This is the outer limb of a six-legged classroom robot. It holds its own lift servo and stands on the floor. Datum: the lift axis; x outward, y up.

- Servo: case 22.8 × 12.2 mm, output on the axis, longer end outward. Its ears touch the rear face, with M2 holes at x = −8.6 and 19.2.
- Standing, the axis is 59 mm above the floor, the limb is turned 3° down, and it touches the floor 28 mm outboard.
- Travel: 57° up and 33° down from level.
- The hip plate's lower outer edge is at x = −12.5, y = 10.5.
- The link plate that holds the horn lies 12.5 mm in front of the ears' face.
- Floor load: 3.9 N upward, and 2 N sideways, across the limb, if it slips.
- Hard floors and rough handling; a broken one must be cheap to replace.
- The maker cuts plastic sheet: 18,000 a year.

Servo mount, shank and toe fit in one flat profile, so the limb is a single piece of 3 mm acrylic, cut by laser. It costs little as a spare, which matters because acrylic can break in a fall.

The toe ends in a 6 mm radius, so the limb rolls on the floor as its angle changes. Its lowest point is 57.4 mm below the axis, and that gives the 59 mm standing height at 3° down.

The inner end stays within 13.5 mm of the axis. The hip plate's edge is 16.3 mm away, so that end passes it; the crest stops short of it at 57° up.

A window lightens the shank and leaves two bands, together about 9.9 mm wide at the top. The sideways slip is the worst load: 2 N × 44 mm = 88 N mm over 14.8 mm³, or 6 MPa. The window's corners are rounded to 2.4 mm, because sharp corners start cracks in acrylic. A smaller window lies above the servo.

CAD program (FreeCAD, mm):

```python
"""Foot. About the lift axis: x outward, y up."""

import math

import FreeCAD as App
import Part
from FreeCAD import Vector

T = 3  # cast acrylic, all plates
M2_HOLE = 2.2
SERVO_L = 22.8
SERVO_W = 12.2
SERVO_END = 6.1  # output's axis from the nearer end
SERVO_MID = SERVO_L / 2 - SERVO_END
EAR_T = 2.5
EAR_PITCH = 27.8
SERVO_WINDOW = (SERVO_L + 0.5, SERVO_W + 0.5)
HORN_TOP = 15
HORN_GAP = HORN_TOP - EAR_T  # from the plate on the ears to the plate on the horn
LOWER_TOP = 42
POST_L = 40
UPPER_UNDER = LOWER_TOP + POST_L
HIP_UNDER = UPPER_UNDER - HORN_GAP
LINK_H = 21
LIFT_Z = HIP_UNDER - LINK_H / 2
FOOT_TOP = [(31, 3.5), (17.5, 16), (11, 16), (3, 9.5), (-6, 9.5), (-12.5, 4), (-12.5, -5), (-6, -10.5), (9, -10.5)]
TOE_X, TOE_W, TOE_R = 31, 10.5, 6
SHANK_WINDOW = [(13.5, -10.5), (27, -10.5), (29, -35), (23.5, -35)]
CREST_WINDOW = [(8, 9.3), (19.5, 9.3), (15.5, 13), (12, 13)]
LIFT_POSE = -3
TOE_DOWN = (LIFT_Z - TOE_R + TOE_X * math.sin(math.radians(LIFT_POSE))) / math.cos(math.radians(LIFT_POSE))  # centre of the toe's round


def at(x, y):
    """A point on the plate's underside."""
    return Vector(x, y, -T / 2)


def outline(points):
    """A face from its corners, whichever way round they run."""
    return Part.Face(Part.makePolygon([at(*p) for p in points + points[:1]]))


def servo_seat():
    """Window for a servo whose output lies at the origin; the ear holes open into it."""
    length, width = SERVO_WINDOW
    window = Part.makeBox(length, width, T, at(SERVO_MID - length / 2, -width / 2))
    left, right, r = SERVO_MID - EAR_PITCH / 2, SERVO_MID + EAR_PITCH / 2, M2_HOLE / 2
    slot = Part.Wire([
        Part.LineSegment(at(left, -r), at(right, -r)).toShape(),
        Part.Arc(at(right, -r), at(right + r, 0), at(right, r)).toShape(),
        Part.LineSegment(at(right, r), at(left, r)).toShape(),
        Part.Arc(at(left, r), at(left - r, 0), at(left, -r)).toShape(),
    ])
    return window.fuse(Part.Face(slot).extrude(Vector(0, 0, T))).removeSplitter()


heel = -TOE_DOWN - math.sqrt(TOE_R**2 - (TOE_W / 2) ** 2)
inner, outer = (TOE_X - TOE_W / 2, heel), (TOE_X + TOE_W / 2, heel)
sides = Part.makePolygon([at(*p) for p in [outer, *FOOT_TOP, inner]])
toe = Part.Arc(at(*inner), at(TOE_X, -TOE_DOWN - TOE_R), at(*outer)).toShape()
foot = Part.Face(Part.Wire(sides.Edges + [toe])).extrude(Vector(0, 0, T))

shank = outline(SHANK_WINDOW).extrude(Vector(0, 0, T))
corners = [e for e in shank.Edges if abs(e.tangentAt(e.FirstParameter).z) > 0.9]
foot = foot.cut(shank.makeFillet(2.4, corners))
foot = foot.cut(outline(CREST_WINDOW).extrude(Vector(0, 0, T)))
foot = foot.cut(servo_seat())

result = foot
Part.show(result)
```
